- Fixed axle of a camera clamp: it guides the moving jaw, and a hand knob runs along it to close the clamp.
- Datum: end face of the clamp body, distances outward.
- Body: M5 × 0.8 hole, tapped 8.2 mm deep.
- Jaw: 7 mm bore, between 1 and 9 mm when clamped, 4 mm further out when open. A 1 mm washer with the same bore follows it.
- Knob: M8 × 1 thread, 13.5 mm long, starting at 10 mm clamped and 14 mm open. It must stop there and not come off. Behind its thread is a room 11 mm across.
- A glued-in level closes that room; nothing may stand beyond 31 mm.
- Loads: 620 N pull at 1 N·m on the knob. Opening with 1 N·m must not loosen the stud.
- Damp, sweaty use. 5,000 a year.

Guide, thread and end stop all lie on one axis, so I make one shoulder screw, turned from stainless 303.

The inner end is M5, 7 mm long, with a 1.5 mm undercut so that the shoulder seats flat on the body. Tightened to 2.5 N·m it preloads about 2.5 kN, four times the clamp's pull. With threadlocker, that also resists the hand's 1 N·m on opening.

The shank is 6.9 mm thick and 14.5 mm long. It guides the jaw over its whole travel, and is just thin enough for the knob's M8 × 1 thread to pass over it.

The M8 thread follows, ending in a run-out under the head. The head is 10 mm across and 2.5 mm high, with its underside at 27.5 mm, where it meets the open knob's thread. Its top is at 30 mm, clear of the level. A 1.5 mm slot takes the screwdriver, which reaches it through the knob before the level goes in.

The part in CadQuery (millimetres):

```python
"""Stud. Its shoulder is at z = 0."""

import cadquery as cq

SCREW = 5
EDGE, PLAY = 0.3, 0.1
CLAMP_KNOB_LENGTH = 16
CLAMP_KNOB_NECK_L = 12
LEVEL_H = 6
JAW_T = 8
JAW_GAP = 1
JAW_TRAVEL = 4
STUD_IN = 7
STUD_NECK = 3.9
STUD_BORE = 7
STUD_THREAD = 8
RUN_OUT = 1.5
STUD_HEAD = 10
STUD_HEAD_H = 2.5
STUD_SLOT = 1.5
LEVEL_GAP = 1
WASHER_T = 1
CLAMP_THREAD_L = CLAMP_KNOB_NECK_L + CLAMP_KNOB_LENGTH - LEVEL_H - LEVEL_GAP - JAW_GAP - STUD_HEAD_H - JAW_TRAVEL
STUD_SHANK_L = JAW_GAP + JAW_T + WASHER_T + JAW_TRAVEL + 0.5
STUD_L = JAW_GAP + JAW_T + WASHER_T + CLAMP_THREAD_L + JAW_TRAVEL

screw = (
    cq.Workplane("XY", origin=(0, 0, -STUD_IN))
    .circle(SCREW / 2)
    .extrude(STUD_IN - RUN_OUT)
    .faces("<Z")
    .edges()
    .chamfer(EDGE)
)
thread = (
    cq.Workplane("XY", origin=(0, 0, STUD_SHANK_L))
    .circle(STUD_THREAD / 2)
    .extrude(STUD_L - RUN_OUT - STUD_SHANK_L)
    .faces("<Z")
    .edges()
    .chamfer(EDGE)
)
head = (
    cq.Workplane("XY", origin=(0, 0, STUD_L))
    .circle(STUD_HEAD / 2)
    .extrude(STUD_HEAD_H)
    .faces(">Z")
    .edges()
    .chamfer(EDGE)
)
slot = cq.Workplane("XY", origin=(0, 0, STUD_L + STUD_HEAD_H / 2)).box(
    2 * STUD_HEAD, STUD_SLOT, STUD_HEAD_H / 2, centered=(True, True, False)
)

stud = (
    cq.Workplane("XY")
    .circle((STUD_BORE - PLAY) / 2)
    .extrude(STUD_L)
    .union(cq.Workplane("XY").circle(STUD_NECK / 2).extrude(-RUN_OUT))
    .union(screw)
    .union(thread)
    .union(head)
    .cut(slot)
)

result = stud
```
